This shaft takes torque from a gearhead inside a box to a track pulley outside it. Measure from the outer face of the box wall, outward positive.

- Gearhead: hollow shaft, 15 mm bore with a 5 mm keyway, from -63 to -7 mm.
- Inner bearing: 17 mm bore, 2 to 12 mm.
- Lip seal for a 20 mm shaft: 14 to 21 mm.
- Pulley hub: 17 mm bore with a 5 mm keyway, 62 to 98 mm.
- Loose spacer: 12.1 mm bore, 98 to 106 mm.
- Outer bearing: 12 mm bore, 106 to 114 mm.

Hub, spacer and outer bearing have to be clamped together endwise from the outer end. Torque is 9.5 N m rated and 18 N m peak, at 120 rpm. The belt pulls sideways with 580 N at 64 mm. The outer part works in wash water and grit. We build 400 a year.

The seats set most diameters, so the work is in the shoulders and the stress. I turn it from 303 stainless, which stands the wash water and cuts freely.

The shaft is thickest, 20 mm, from 12 to 62 mm. One end of that length stops the inner bearing, the other stops the hub, and the seal runs on it between them. The outer journal ends 0.2 mm short of the bearing's face, so a washer under an M5 end screw clamps the bearing ring, spacer and hub, and not the shaft. The thread is 15 mm deep.

The bearings are 103 mm apart at their middles. The belt's 580 N gives 14 N m at the hub shoulder, or 30 MPa in 17 mm.

Each key seat is 5 mm wide, 3 mm deep and 20 mm long. At 18 N m the gearhead key carries 18/0.0075 = 2,400 N, about 62 MPa on the seat's 15 x 2.6 mm of straight flank. The shaft ends 33 mm inward of the wall's outer face, just past that key.

The part in FreeCAD (millimetres):

```python
"""Drive shaft. It lies along z, outward positive, with the box wall's outer face at z = 146 (BOX_X)."""

from math import pi, radians, tan
import FreeCAD as App
import Part
from FreeCAD import Vector

EDGE = 0.5  # lead-in on turned ends and seats
GRIP = 0.01
COARSE = {3: 0.5, 4: 0.7, 5: 0.8, 6: 1, 8: 1.25}
BEARINGS = {6000: (10, 26, 8, 15.1), 6001: (12, 28, 8, 17.1), 6002: (15, 32, 9, 20.4), 6003: (17, 35, 10, 22.8)}
KEY_W = 5
KEY_DEPTH = 3
BOX_X = 146
PLATE_X = 263
END_TAP = 15
INNER_BEARING_X = 148
HOLDER_SHOULDER = 3
HUB_X = 208
FACE_X = 244
OUTER_BEARING_X = PLATE_X - HOLDER_SHOULDER - BEARINGS[6001][2]
OUTER_BEARING_END = OUTER_BEARING_X + BEARINGS[6001][2]
KEY_L, KEYS_X = 20, (127, 227)
SHAFT_END, CENTRE_D = 113, 4


def lathe_profile(start, outside):
    """Half section (r, z) of a turned piece from steps (diameter, up to z, chamfer at the start, chamfer at the end)."""
    points = [(0, start)]
    for d, end, low, high in outside:
        r = d / 2
        points += [(r - low, start), (r, start + low)] if low else [(r, start)]
        points += [(r, end - high), (r - high, end)] if high else [(r, end)]
        start = end
    return points + [(0, start)]


def spin(profile):
    """The solid turned round z from a half section (r, z)."""
    points = [Vector(r, 0, z) for r, z in profile]
    face = Part.Face(Part.makePolygon(points + points[:1]))
    return face.revolve(Vector(0, 0, 0), Vector(0, 0, 1), 360)


def tap_drill(d, depth):
    """Core diameter and full depth of the hole under a blind thread."""
    return round(d - COARSE[d] + 0.01, 1), depth + 3 * COARSE[d]


def tapped(d, depth, top):
    """A blind tapped hole with the drill's point, going down from top."""
    core, full = tap_drill(d, depth)
    return spin([
        (0, top),
        (d / 2, top),
        (d / 2, top - depth),
        (core / 2, top - depth),
        (core / 2, top - full),
        (0, top - full - core / 2 / tan(radians(70))),
    ])


def keyway(d, middle, length):
    """A shaft's key seat on its +x side."""
    x, y = d / 2 - KEY_DEPTH, KEY_W / 2
    low, high = middle - (length - KEY_W) / 2, middle + (length - KEY_W) / 2
    wire = Part.Wire([
        Part.LineSegment(Vector(x, y, low), Vector(x, y, high)).toShape(),
        Part.Arc(Vector(x, y, high), Vector(x, 0, high + y), Vector(x, -y, high)).toShape(),
        Part.LineSegment(Vector(x, -y, high), Vector(x, -y, low)).toShape(),
        Part.Arc(Vector(x, -y, low), Vector(x, 0, low - y), Vector(x, y, low)).toShape(),
    ])
    return Part.Face(wire).extrude(Vector(KEY_DEPTH + 1, 0, 0))


DRIVE_SHAFT = lathe_profile(SHAFT_END, [
    (14.96, BOX_X, EDGE, 0),
    (17 + GRIP, INNER_BEARING_X + 10, 0.3, 0),
    (20, HUB_X, 0.4, EDGE),
    (16.96, FACE_X - 0.5, 0, EDGE),
    (12 + GRIP, OUTER_BEARING_END - 0.2, 0, EDGE),
])

shaft = spin(DRIVE_SHAFT)
shaft = shaft.cut(tapped(5, END_TAP, OUTER_BEARING_END - 0.2))
shaft = shaft.cut(spin([(0, SHAFT_END), (CENTRE_D / 2, SHAFT_END), (0, SHAFT_END + CENTRE_D / 2 / tan(pi / 6))]))
for d, x in zip((15, 17), KEYS_X):
    shaft = shaft.cut(keyway(d, x, KEY_L))

result = shaft
Part.show(result)
```
